Please design the bearing for the short links that drive the toggles of a die casting clamp. Each link has an eye at both ends, 22 mm in bore and 44 mm wide, and every eye needs one bearing.

A hardened, ground steel pin of 15.94 mm runs in it. The parts on either side of the link stand 44.4 mm apart, and nothing may stick out and rub on them. Oil comes through the pin and leaves by a 3 mm cross hole at the middle of the eye's width.

The clamp cylinder pushes with 19 kN, half on each of two links. Just before the clamp locks, a 65 mm link has only 16 mm of its length along the push, so its own force rises to 9.5 × 65 / 16 = 38.6 kN. The link swings slowly, by 56° at the crosshead, and back again in each cycle of about 4 s. At 100 machines a year we need 400.

High load, slow swinging and a hardened pin suit a plain bush of tin bronze CuSn12, turned from bar. Between pin and eye there is room for a 3 mm wall.

The outside is 22.04 mm, a press fit of 0.04 mm in the eye. Pressing closes the bore by about as much, so I turn it to 16.04 mm; it ends at 16.00 mm and gives the pin 0.06 mm of play. The bush is 44 mm long, flush with the link, which leaves 0.2 mm at each side.

A groove 6 mm wide and 1 mm deep runs round the middle of the bore. It meets the pin's oil hole at any angle and spreads the oil. With the groove and the chamfers taken off, 36 mm of bore bear: 38,600 N / (16 × 36 mm²) = 67 MPa, which this bronze carries at such slow speed.

Both ends taper by 0.5 mm over 2 mm outside, so the bush starts straight in the press.

The model, in build123d:

```python
"""Drive bush."""

from functools import cache
from build123d import *

def pm(size):
    return (-size, size)


def about(middle, size):
    return (middle - size / 2, middle + size / 2)


PRESS = 0.04
BAR_D = 40
SMALL_PIN_D = 16
BUSH_WALL = 3
LINK_Y = 22
ADD = Mode.ADD
CUT = Mode.SUBTRACT
ALONG = {"x": (1, 0, 0), "y": (0, 1, 0), "z": (0, 0, 1)}
MIDDLE = [(0, 0)]


def across(axis, at):
    return {"x": Plane.YZ.offset(at), "y": Plane.XZ.offset(-at), "z": Plane.XY.offset(at)}[axis]


def outline(corners):
    """A closed outline; a third number at a corner is its radius."""
    with BuildSketch() as sketch:
        turning = sum(a[0] * b[1] - b[0] * a[1] for a, b in zip(corners, [*corners[1:], corners[0]]))
        Polygon(*[c[:2] for c in (corners if turning > 0 else corners[::-1])], align=None)
        for c in corners:
            if len(c) > 2:
                fillet(sketch.vertices().sort_by_distance((*c[:2], 0))[0], c[2])
    return sketch.sketch


def oblong(a, b, r=0):
    return outline([(*c, r) if r else c for c in ((a[0], b[0]), (a[1], b[0]), (a[1], b[1]), (a[0], b[1]))])


def prism(axis, sketch, span, mode=ADD, frame=Location()):
    extrude(frame * (across(axis, min(span)) * sketch), max(span) - min(span), dir=(frame * Pos(ALONG[axis])).position - frame.position, mode=mode)


def boss(axis, d, span, places=MIDDLE, mode=ADD, frame=Location()):
    with BuildSketch() as sketch:
        with Locations(*places):
            Circle(d / 2)
    prism(axis, sketch.sketch, span, mode, frame)


def drill(axis, d, span, places=MIDDLE, frame=Location()):
    boss(axis, d, span, places, CUT, frame)


def turned(profile, mode=ADD, frame=Location()):
    """A profile of (radius, z) revolved about the frame's z axis."""
    revolve(frame * (Plane.XZ * outline(profile)), Axis(frame), mode=mode)


def groove(outer, root, span, corner=0):
    """Round the z axis."""
    revolve(Plane.XZ * oblong((root / 2, outer / 2 + 2), span, corner), Axis.Z, mode=CUT)


@cache
def bush(bore, wall, length, fed_from_outside=False, oil_groove=6):
    """A press-fit bush with lead-ins and an oil groove; its bore is larger by what it closes when pressed in."""
    tight = PRESS if bore < BAR_D else 1.5 * PRESS
    inner, outer, middle = (bore + tight) / 2, (bore + tight) / 2 + wall, about(length / 2, oil_groove)
    with BuildPart() as part:
        turned([(inner + 0.5, 0), (outer - 0.5, 0), (outer, 2), (outer, length - 2), (outer - 0.5, length), (inner + 0.5, length), (inner, length - 1), (inner, 1)])
        drill("z", bore + 2, middle)
        if fed_from_outside:
            groove(2 * outer, bore + 2 * wall - 3, middle)
            drill("x", 3, pm(outer), [(0, length / 2)])
    return part.part


result = bush(SMALL_PIN_D, BUSH_WALL, 2 * LINK_Y)
```
